Patients wear their own shoes on the sole of a walking exoskeleton. Something has to stop the heel from sliding back or sideways off the sole. Measure from the floor directly below the ankle.

- The sole is 104 mm wide, ends 86 mm behind the ankle, and its top is 21 mm above the floor.
- A metal tab 24 mm wide stands up on each side, centred 36 mm behind the ankle. The tabs' inner faces are 114 mm apart.
- Each tab has two 4 mm rivets, at 42 and 64 mm above the floor, with domed heads 2.4 mm high at both ends. The upper one also holds a strap.
- The shoe only pushes against it as the leg swings; the patient's weight goes into the sole.
- It must give a little, not mark the shoe, and wipe clean.
- Needed: 120 a year, with no money for a mould.

With no mould allowed, I make this a flat strip bent into a U. Polypropylene, 3 mm thick, flexes without cracking and wipes clean. The strip is cut, drilled and countersunk flat, then warmed and bent round a simple former.

The legs lie against the inner faces of the tabs, so a shoe pushing outward presses the strip on to metal instead of pulling on the rivets. That leaves 108 mm inside, a little more than the sole's width. In plain holes, the rivets' domed heads would stand 2.4 mm proud of each leg's inner face, where a shoe pushed sideways would rub on them and could be marked. So the holes are countersunk on the shoe's side, 7 mm across, which leaves over 1 mm of the strip behind each head. The rivets have to suit: I ask the foot's designer to give all four a countersunk inner head, 7 mm across and 2 mm high, which lies flush. They go in from the shoe's side and are closed outside, where the heads stay domed. The two back corners have a radius of 38 mm at mid-thickness, with a short straight between them, and the back ends 89.5 mm behind the ankle, just past the sole.

The strip is 42 mm high, from 32 to 74 mm above the floor, which leaves 10 mm beyond both rows of rivets. The legs run 14 mm past the rivets, so their ends come just beyond the front edge of the tabs.

The model, in FreeCAD:

```python
"""Heel cup. X to the rear, Y across, Z up; the origin is 53 mm above the point of the floor directly below the ankle."""

import FreeCAD as App
import Part
from FreeCAD import Vector

RIVET_HOLE = 4.2
RIVET_D, HEAD_D, HEAD_H = 4, 7, 2  # the rivets' shank, and their countersunk heads on the shoe's side

HEEL_X = 86
SOLE_W = 104
TAB_X = (-135, -62, 36)
TAB_Y = 57
LOOPS = {"Strap loop": (1.9, (32,)), "Heel loop": (3.04, (42, 64))}  # thickness, and levels of the rivets
HEEL_T = 3


def horseshoe(tips, crown, half, r, height):
    """A solid U with its legs along X, centred on the XY plane."""
    block = Part.makeBox(crown - tips, 2 * half, height, Vector(tips, -half, -height / 2))
    corners = [e for e in block.Edges
               if abs(e.CenterOfMass.x - crown) < 1e-4 and abs(e.CenterOfMass.z) < 1e-4]
    return block.makeFillet(r, corners)


HEEL_PATH = (TAB_X[2] - 14, HEEL_X + 2, TAB_Y - HEEL_T / 2, 38)  # tips, crown, half width and radius of the middle line
HEEL_H, HEEL_Z = 42, 53

tips, crown, half, r = HEEL_PATH
outer = horseshoe(tips, crown + HEEL_T / 2, half + HEEL_T / 2, r + HEEL_T / 2, HEEL_H)
inner = horseshoe(tips, crown - HEEL_T / 2, half - HEEL_T / 2, r - HEEL_T / 2, HEEL_H)
cup = outer.cut(inner)

for z in LOOPS["Heel loop"][1]:
    cup = cup.cut(Part.makeCylinder(RIVET_HOLE / 2, 2 * SOLE_W, Vector(TAB_X[2], -SOLE_W, z - HEEL_Z), Vector(0, 1, 0)))
    for s in (-1, 1):
        head = Part.makeCone(HEAD_D / 2, RIVET_D / 2, HEAD_H,
                             Vector(TAB_X[2], s * (TAB_Y - HEEL_T), z - HEEL_Z), Vector(0, s, 0))
        cup = cup.cut(head)  # the heads lie flush, clear of the shoe

result = cup
Part.show(result)
```
